A force sensor has to be mounted on a robot's tool flange, but their screw circles don't match. This piece joins them.

- Robot side: ISO 9409-1-40-4-M6, with a 25 H7 recess, four M6 threads 10 mm deep on a 40 mm circle, and a 6 H7 dowel hole on that circle, 45° from the nearest thread.
- Sensor side: a body 100 mm across with a spigot 16 mm in diameter and 3 mm long. Four M5 screws come through 5.5 mm holes in the sensor on an 86 mm circle, in line with the M6 threads, and reach 10 mm beyond its face. The sensor has no dowel hole.
- The sensor must return to the same angle and centre whenever it is refitted.
- Load: 300 N, 100 mm out from the robot's flange.
- Its mass counts against a 10 kg payload.
- 1,200 a year.

Mass counts, so the adapter is 6061-T6, turned, drilled and painted.

A spigot of 24.96 mm, 3 mm long, centres it in the robot's recess, and a 16 mm bore centres the sensor. A dowel pressed into a 5.98 mm hole on the 40 mm circle fixes its angle on the robot. The sensor's four screws alone can't bring it back to the same angle: 0.25 mm of play round each screw, 43 mm from the centre, lets it turn 0.33° each way. The 5.98 mm hole therefore runs right through the adapter, and a second 6 x 16 dowel is pressed 10 mm into its sensor end, so that 6 mm stands out. The sensor's maker is asked for a 6 H7 hole to match, 8 mm deep, 20 mm from the centre and midway between two screws. A sensor without that hole seats only if the second dowel is left out; it can then still turn 0.33° each way, and doesn't meet the need.

The M6 screws must be tightened before the sensor covers them. Their heads therefore sink 17 mm into 11 mm counterbores and leave 7 mm under the head, so an M6 x 16 engages 9 mm of the flange's thread.

The outer disc is 102 mm across, 1 mm larger in radius than the sensor, and 18 mm thick. That holds M5 threads 12 mm deep without breaking through. Next to the robot the diameter drops to 60 mm for 6 mm. In all the adapter adds 24 mm to the tool's length.

CAD program (FreeCAD, mm):

```python
"""Tool adapter."""

import math
import FreeCAD as App
import Part
from FreeCAD import Vector


def polar(radius, angle, centre=(0, 0)):
    return centre[0] + radius * math.cos(math.radians(angle)), centre[1] + radius * math.sin(math.radians(angle))


def ring(circle, count, first=0, centre=(0, 0)):
    return [polar(circle / 2, first + 360 * k / count, centre) for k in range(count)]


PITCH = {3: 0.5, 4: 0.7, 5: 0.8, 6: 1, 8: 1.25, 10: 1.5, 12: 1.75}
SLIP = 0.04
TIGHT = 0.02
FLANGE_RECESS, FLANGE_CIRCLE = 25, 40
ADAPTER_D = 102
ADAPTER_END = 24
SENSOR_CIRCLE = 86


def turned(profile):
    """A closed profile of (radius, z), revolved about Z."""
    points = [Vector(r, 0, z) for r, z in profile]
    face = Part.Face(Part.makePolygon(points + points[:1]))
    return face.revolve(Vector(0, 0, 0), Vector(0, 0, 1), 360)


def holes(points, profile):
    """The tools for equal holes in the top face; the profile has z = 0 at that face."""
    tool = turned(profile)
    return [tool.translated(Vector(x, y, ADAPTER_END)) for x, y in points]


# turned blank
start, chamfer = -3, 0.5
spigot_r, step_r, outer_r, bore_r = (FLANGE_RECESS - SLIP) / 2, 60 / 2, ADAPTER_D / 2, 16 / 2
blank = turned([
    (spigot_r - chamfer, start), (spigot_r, start + chamfer), (spigot_r, 0),
    (step_r - chamfer, 0), (step_r, chamfer), (step_r, 6),
    (outer_r - chamfer, 6), (outer_r, 6 + chamfer),
    (outer_r, ADAPTER_END - chamfer), (outer_r - chamfer, ADAPTER_END),
    (bore_r + chamfer, ADAPTER_END), (bore_r, ADAPTER_END - chamfer),
    (bore_r, start + chamfer), (bore_r + chamfer, start),
])

# flange screws
seat = ADAPTER_END - 7
flange_screws = holes(ring(FLANGE_CIRCLE, 4, 45), [
    (0, 0), (11 / 2, 0), (11 / 2, -seat), (6.6 / 2, -seat), (6.6 / 2, -ADAPTER_END), (0, -ADAPTER_END),
])

# a dowel in each end: the robot's and the sensor's
dowel = Part.makeCylinder((6 - TIGHT) / 2, ADAPTER_END, Vector(FLANGE_CIRCLE / 2, 0, 0))

# sensor screws: M5 thread, 12 deep, in a deeper drilled hole
d, depth = 5, 12
drill_r = (d - PITCH[d]) / 2
full = depth + 2 * PITCH[d]
tip = full + drill_r * math.tan(math.radians(20))
sensor_screws = holes(ring(SENSOR_CIRCLE, 4, 45), [
    (0, 0), (d / 2, 0), (d / 2, -depth), (drill_r, -depth), (drill_r, -full), (0, -tip),
])

result = blank.cut(flange_screws + [dowel] + sensor_screws)
Part.show(result)
```
